- What it does: carries the movement of a spring-loaded guide, inside a shock sensor, out to a microswitch. At rest it holds the switch's plunger in; when the guide moves back, it lets go.
- Datum: the sensor's axis. The guide is a steel cup, 35.9 mm outside with a wall just under 4 mm.
- The way out is a slot 6 mm wide, through the housing and the switch's plate.
- The plunger is Ø2, points along the axis, and lies 27.2 mm from the axis.
- A rubber lid closes the space at 35.5 mm.
- Stroke: 5 mm along the axis. The load is only the switch's own spring.
- It is fitted from outside, once the sensor is closed.
- Yearly need: 1,500.

Because it goes on from outside, the dog can't be part of the guide. I make it a plain sleeve, held by an M3 screw that runs through it into the guide's wall. A round dog needs no clocking: every side of it meets the plunger alike.

It is drilled and parted from drawn Ø5 stainless rod, so the surface that works the switch is the rod's own, smooth and free of rust. Ø5 leaves 0.5 mm on each side in the 6 mm slot, and the 3.2 mm bore clears the screw with 0.9 mm of wall.

The length is 12 mm. Standing on the guide at 17.95 mm from the axis, it reaches 29.95 mm. The plunger's far edge is at 28.2 mm, so it always bears on the full side of the sleeve, and 5.5 mm remain under the lid for the screw's head.

The model, in CadQuery:

```python
"""Dog, along its own X, which points straight out from the sensor's axis; x = 0 is its foot on the guide, 17.95 mm from that axis."""

import cadquery as cq

M3_CLEAR = 3.2
DOG_D = 5
DOG_L = 12

# A sleeve, screwed on the spring guide; it holds the switch pressed
dog = cq.Workplane("YZ").circle(DOG_D / 2).circle(M3_CLEAR / 2).extrude(DOG_L)

result = dog
```
